- Datum: middle of the ankle's pitch shaft, 24 mm above the floor; x outward, y back, z up.
- Pitch servo, in the shin: case to x = ±13.5, keyed shaft ends at ±18.5. Its flat back is 15.5 mm from the axis. At rest it faces 30° above rearward, and it swings 55° each way.
- Roll servo, in the heel: shaft along y at x = 9.5, z = −4.5; case from y = 26 to 53, keyed ends at 21 and 58. Its top is flat, 15.5 mm above the shaft, out to x = 6.5, and from there rounds down at 15.5 mm radius to x = 22. It rolls 25° each way.
- Outer pitch end: held by a separate arm whose foot lies on x = 17, centred at y = 22.3, z = 3.9, with two M2 bolts 7.6 apart and a 3 mm tapered seat between.
- Rear roll end: held by another arm, face at y = 53.3, channel 7 wide and 1.2 deep, M2 bolt at x = 17.2, z = 12.9.
- Job: carry a small walking robot on one foot, 12.7 N, with 0.78 N m peak about either shaft.
- Indoors; 3,000 a year.

There is little depth here: the pitch servo's back and the roll servo's front leave about 10 mm between them. The cross is therefore a flat bridge, 6.2 mm deep from y = 19.5 to 25.7, and its face is cut back to stay 0.7 mm clear of the shin's servo when that swings fully down.

The inner cheek reaches forward from the bridge to its own socket on the pitch shaft. On the outer side a gusset gives the separate arm a flat foot, with a spigot for the shear. The inserts' holes there are only 3.8 mm deep.

For the roll shaft, a socket in the bridge holds the front end, and a bar runs back above the servo to the rear arm. At half the peak torque it carries 0.39 N m / 19 mm = 21 N, or about 12 MPa in a 5.9 × 7 mm section.

I choose PA6-GF30 for stiffness. Injection moulding gives the drafted sockets, and the bridge is cored down to 2.8 mm to avoid sinks.

The part in CadQuery (millimetres):

```python
"""Ankle cross left. Forks both the pitch shaft (x), with a joint arm, and the roll shaft (y), with a roll arm."""

import math
import cadquery as cq

DRAFT = 0.6
ROOM = 0.3
LEAN = math.tan(math.radians(DRAFT))
CLEAR_D = 2.3
SINK_D = 4.2
INSERT_D = 3
INSERT_L = 3
INSERT_DEPTH = 5
LEAD_IN = 0.3
SOCKET_GRIP = 0.015  # a side, at the floor of a drafted socket: it goes on by hand, its screw draws it home, and it pulls off again
SPIGOT_D = 3
SPIGOT_H = 1.2
TAPER = 10
CASE_R = 15.5
CASE_HALF = 13.5
SHAFT_D = 6
SHAFT_FIT = 0.04
SHAFT_END = 18.5
END_FLATS = 4.5
HUB_FACE, HUB_D, HUB_FLOOR = CASE_HALF + ROOM, 11, 2


def polar(r, angle, centre=(0, 0)):
    return centre[0] + r * math.cos(math.radians(angle)), centre[1] + r * math.sin(math.radians(angle))


DISC_FACE = 23
ARM_FACE = 17
ARM_REACH = 22.6
ARM_PITCH = 7.6
ARM_END = 2.7
ANKLE_CROSS_R = 6.9
ANKLE_GUSSET = 17.6
ANKLE_WEB_TOP = 13.5
ROLL_FACE = 26
ROLL_FLOOR = 1.5
ROLL_REACH = 19
BAR_FROM, BAR_TO, BAR_W = 16.1, 22, 7  # section of a bar at its end, along and across its reach
ANKLE_BAR_ANGLE = 66
LEG_X = 33
ANKLE_Z = 24
ANKLE_ROLL_X = 42.5
ANKLE_ROLL_Z = 19.5
SHIN_TILT = 30
ANKLE_ARM_TILT = 10
ANKLE_TRAVEL = (-55, 55)
FAR = 300


def rect(u0, u1, v0, v1, r=0):
    sketch = cq.Sketch().push([((u0 + u1) / 2, (v0 + v1) / 2)]).rect(abs(u1 - u0), abs(v1 - v0)).reset()
    if r:
        sketch = sketch.vertices().fillet(r).reset()
    return sketch


def shaft_end(plane, grown, depth, draft):
    """A drafted shaft end: three flats, and on +x the round side, by which a joint piece goes on one way only."""
    half, r = END_FLATS / 2 + grown, (SHAFT_D - SHAFT_FIT) / 2 + grown
    flats = cq.Workplane(plane).placeSketch(rect(-half, SHAFT_D, -half, half)).extrude(depth, taper=draft)
    round_side = cq.Workplane(plane).circle(r).extrude(2 * depth, taper=draft)
    back = cq.Workplane(plane).placeSketch(rect(-SHAFT_D, 0, -SHAFT_D, SHAFT_D)).extrude(2 * depth)
    return flats.intersect(round_side.union(back))


def shaft_socket(body, plane):
    """The socket for a module's shaft end, its round side on the plane's x, with the hole for the M2 screw."""
    depth = SHAFT_END - HUB_FACE
    grown = depth * LEAN - SOCKET_GRIP
    return (
        body.cut(shaft_end(plane, grown, depth, DRAFT))
        .cut(shaft_end(plane, grown + LEAD_IN, LEAD_IN, 45))
        .cut(cq.Workplane(plane).circle(CLEAR_D / 2).extrude(DISC_FACE - HUB_FACE))
    )


HUB_SEAT = SHAFT_END + HUB_FLOOR  # where a shaft screw's head bears
ARM_HOLES = [(ARM_REACH, -ARM_PITCH / 2), (ARM_REACH, ARM_PITCH / 2)]


def arm_holes(angle, centre=(0, 0)):
    """Where the screws of a joint arm lie when it points at that angle."""
    return [polar(y, angle + 90, polar(x, angle, centre)) for x, y in ARM_HOLES]


ROLL_HUB, ROLL_BACK = ROLL_FACE - ROOM, ROLL_FACE + 2 * CASE_HALF + ROOM
ROLL_SEAT = ROLL_FACE + CASE_HALF - SHAFT_END - ROLL_FLOOR  # the roll screw's head bears here
ANKLE_OFFSET = (ANKLE_ROLL_X - LEG_X, ANKLE_ROLL_Z - ANKLE_Z)


def roll_plane(y, way):
    """The plane across the roll shaft at y, with its x along the reach of the bar."""
    x, z = polar(1, ANKLE_BAR_ANGLE)
    return cq.Plane(origin=(ANKLE_OFFSET[0], y, ANKLE_OFFSET[1]), xDir=(x, 0, z), normal=(0, way, 0))


def roll_bar(y, way, length, draft, grown=0):
    """A length of the bar along y whose tapered end sits in the channel of a roll arm."""
    section = rect(BAR_FROM - grown, BAR_TO + grown, -BAR_W / 2 - grown, BAR_W / 2 + grown)
    return cq.Workplane(roll_plane(y, way)).placeSketch(section).extrude(length, taper=draft)


def swung_back(facing, reach):
    """All in front of a pitch module's back, when that faces at this angle from +y toward +z."""
    return (
        cq.Workplane("YZ", origin=(-FAR, 0, 0))
        .placeSketch(rect(-FAR / 3, reach, -FAR / 3, FAR / 3))
        .extrude(2 * FAR)
        .rotate((0, 0, 0), (1, 0, 0), facing)
    )


def ankle_flute():
    """The coring in the inner cheek, in (y, z)."""
    return rect(HUB_D / 2 + 0.5, ROLL_SEAT + 2, -3.4, 3.4, 1)


ANKLE_ARM_HOLES, ANKLE_INSERT_DEPTH = arm_holes(ANKLE_ARM_TILT), INSERT_L + 0.8

r, outer, side = ANKLE_CROSS_R, -HUB_SEAT - 0.6, CASE_HALF + ROOM
top, over_arm = ANKLE_WEB_TOP, ANKLE_ARM_HOLES[1][1] + ARM_END + 0.8

# the bridge: a beam, the web that rises from it, and the roll hub
bridge_depth = ROLL_HUB - ROLL_SEAT
web_foot = 3 - r * (side - 0.5 - 3) / (top - r)
beam = (
    cq.Workplane("XZ", origin=(0, ROLL_HUB, 0))
    .placeSketch(rect(outer, ARM_FACE, -r, r))
    .extrude(bridge_depth, taper=DRAFT)
)
web = (
    cq.Workplane("XZ", origin=(0, ROLL_HUB, 0))
    .polyline([(web_foot, 0), (ARM_FACE, 0), (ARM_FACE, top), (side - 0.5, top)])
    .close()
    .extrude(bridge_depth, taper=DRAFT)
)
hub = (
    cq.Workplane("XZ", origin=(ANKLE_OFFSET[0], ROLL_HUB, ANKLE_OFFSET[1]))
    .circle(HUB_D / 2)
    .extrude(bridge_depth, taper=DRAFT)
)
cross = beam.union(web).union(hub)
cross = cross.cut(swung_back(SHIN_TILT + ANKLE_TRAVEL[0], CASE_R + 0.7))
for x0, x1 in [(-12.5, -6), (-4, 3)]:
    cross = cross.cut(
        cq.Workplane("ZX", origin=(0, ROLL_SEAT, 0))
        .placeSketch(rect(2 - r, 3, x0, x1, 1))
        .extrude(bridge_depth - 2.8, taper=1)
    )

# the inner cheek, round about the pitch shaft, with its hub and coring
cheek_end = (
    cq.Workplane("YZ")
    .circle(r - 0.3)
    .extrude(FAR, both=True)
    .union(cq.Workplane("XY").box(2 * FAR, FAR, 2 * FAR, centered=(True, False, True)))
)
cheek = (
    cq.Workplane("XZ", origin=(0, ROLL_HUB, 0))
    .placeSketch(rect(outer, -ARM_FACE, -r, r))
    .extrude(ROLL_HUB + r, taper=DRAFT)
    .intersect(cheek_end)
)
cheek_hub = (
    cq.Workplane("YZ", origin=(-ARM_FACE - 1, 0, 0))
    .moveTo(0, -HUB_D / 2)
    .lineTo(ROLL_HUB - 1, -HUB_D / 2)
    .lineTo(ROLL_HUB - 1, HUB_D / 2)
    .lineTo(0, HUB_D / 2)
    .threePointArc((-HUB_D / 2, 0), (0, -HUB_D / 2))
    .close()
    .extrude(ARM_FACE + 1 - HUB_FACE, taper=1)
)
flute = (
    cq.Workplane("YZ", origin=(outer, 0, 0))
    .placeSketch(ankle_flute())
    .extrude(-ARM_FACE - outer, taper=1)
)
cross = cross.union(cheek).union(cheek_hub).cut(flute)

# the gusset beside the pitch module, with the joint arm's flat foot, and the bar's root above that arm
gusset_side = (
    cq.Workplane("YZ")
    .polyline([(ROLL_HUB, -r), (ROLL_SEAT, -r), (ANKLE_GUSSET, over_arm - 2), (ROLL_SEAT, top), (ROLL_HUB, top)])
    .close()
    .extrude(ARM_FACE)
)
gusset = (
    cq.Workplane("XZ", origin=(0, ROLL_HUB, 0))
    .placeSketch(rect(side - 0.1, FAR, -r, top))
    .extrude(ROLL_HUB - ANKLE_GUSSET, taper=DRAFT)
    .intersect(gusset_side)
)
root_depth = bridge_depth - 2
above_arm = (
    cq.Workplane("XZ", origin=(0, ROLL_HUB, 0))
    .placeSketch(rect(side, FAR, over_arm, FAR))
    .extrude(root_depth, taper=1)
)
cross = cross.union(gusset).union(roll_bar(ROLL_HUB, -1, root_depth, 1).intersect(above_arm))

# the hold on both ends of the roll shaft: its own socket, and the bar that carries the roll arm
bar_root = ROLL_HUB - 0.5
bar_length = ROLL_BACK - bar_root
cross = cross.union(roll_bar(bar_root, 1, bar_length, DRAFT, bar_length * LEAN))
cross = cross.union(roll_bar(ROLL_BACK, 1, SPIGOT_H, TAPER))
cross = cross.cut(
    cq.Workplane(roll_plane(ROLL_BACK + SPIGOT_H, -1))
    .center(ROLL_REACH, 0)
    .circle(INSERT_D / 2)
    .extrude(INSERT_DEPTH)
)
cross = shaft_socket(cross, roll_plane(ROLL_HUB, -1))

# the pitch shaft's socket, and the seat of its screw
pitch_plane = cq.Plane(origin=(-HUB_FACE, 0, 0), xDir=(0, *polar(1, ANKLE_ARM_TILT)), normal=(-1, 0, 0))
cross = shaft_socket(cross, pitch_plane)
cross = cross.cut(
    cq.Workplane("YZ", origin=(outer, 0, 0)).circle((SINK_D + 0.2) / 2).extrude(-HUB_SEAT - outer)
)

# the holes for the joint arm's two inserts, and the spigot between them
cross = cross.union(
    cq.Workplane("YZ", origin=(ARM_FACE, 0, 0))
    .center(*polar(ARM_REACH, ANKLE_ARM_TILT))
    .circle(SPIGOT_D / 2)
    .extrude(SPIGOT_H, taper=TAPER)
)
cross = cross.cut(
    cq.Workplane("YZ", origin=(ARM_FACE, 0, 0))
    .pushPoints(ANKLE_ARM_HOLES)
    .circle(INSERT_D / 2)
    .extrude(-ANKLE_INSERT_DEPTH)
)

result = cross
```
